Four traction batteries stand on a flat sled that slides into a machine's power pack. This piece lies on the sled and keeps them in place. The origin is the middle of the four.

- Batteries: 180 x 260 mm, 30 kg each, centred at (±97, ±138), with foam packing around and between them.
- The sled is 6 mm thick.
- Upright M10 tie rods at (±205, -113) and (±205, 163) hold the batteries down and need thread in the sled and this piece together.
- Sled screws, M10, at (±190, 313).
- A battery plug sits at (0, 311), on two M6 screws 40 mm apart.
- The sled slides between posts 456 mm apart; at the rear there are 343 mm to the panel.
- Travel on rough ground; 25 a year.

The frame only has to stop the batteries from sliding, so a low rim does. I cut it by laser from 5 mm S235 as one piece, 444 x 623 mm, which leaves 6 mm to each post.

One window of 388 x 552 mm surrounds all four batteries. Bars between them would take room from the foam, which has to make up for the scatter in battery size. The window leaves the packing 14 mm between neighbours across, 16 along, and 7 to 8 mm around the outside.

The sled alone would give the M10 ties only 6 mm of thread. With the frame welded on there are 11 mm, more than one diameter, so both plates are tapped together after welding. The tie holes keep 6 mm of steel to the window and 12 to the outer edge.

Behind the window the frame is 61 mm deep. That strip carries the plug's two M6 threads and the clearance holes for the sled's screws.

CAD program (CadQuery, mm):

```python
"""Battery tray. Drawn in the machine's coordinates: the middle of the four batteries is at x = 0, y = 835."""

import cadquery as cq

CLEAR = {3: 3.4, 4: 4.5, 5: 5.5, 6: 6.6, 8: 9, 10: 11, 12: 13.5, 16: 17.5}
HOOD_REAR = 1180
SHELF_T = 5
BATTERY_X = 97
BATTERY_YS = (697, 973)
TIE_X = 205
TIE_YS = (722, 998)
POCKET = (2 * BATTERY_X, BATTERY_YS[1] - BATTERY_YS[0])  # for BCI group GC2, 183 x 264 at most, in foam packing
SLED_SCREWS = ((-190, 1148), (190, 1148))
PLUG_AT = (0, 1146)
PLUG_FEET = ((-20, 0), (20, 0))


def oblong(x0, x1, y0, y1, r, t):
    """A plate of thickness t with rounded corners."""
    return (
        cq.Workplane("XY")
        .center((x0 + x1) / 2, (y0 + y1) / 2)
        .rect(x1 - x0, y1 - y0)
        .extrude(t)
        .edges("|Z")
        .fillet(r)
    )


def shifted(spots, x, y):
    return [(x + u, y + v) for u, v in spots]


def battery_bay(t):
    x, y = POCKET[0], POCKET[1] / 2
    return oblong(-x, x, BATTERY_YS[0] - y, BATTERY_YS[1] + y, 8, t)


def make_battery_tray(t):
    """The frame that is welded on the sled."""
    tray = oblong(-TIE_X - 17, TIE_X + 17, BATTERY_YS[0] - POCKET[1] / 2 - 10, HOOD_REAR - 8, 10, t)
    # Holes right through, along z.
    holes = (
        cq.Workplane("XY")
        .pushPoints([(x, y) for x in (-TIE_X, TIE_X) for y in TIE_YS])
        .circle(10 / 2)
        .extrude(t)
        .pushPoints(shifted(PLUG_FEET, *PLUG_AT))
        .circle(6 / 2)
        .extrude(t)
        .pushPoints(SLED_SCREWS)
        .circle(CLEAR[10] / 2)
        .extrude(t)
    )
    return tray.cut(battery_bay(t)).cut(holes)


result = make_battery_tray(SHELF_T)
```
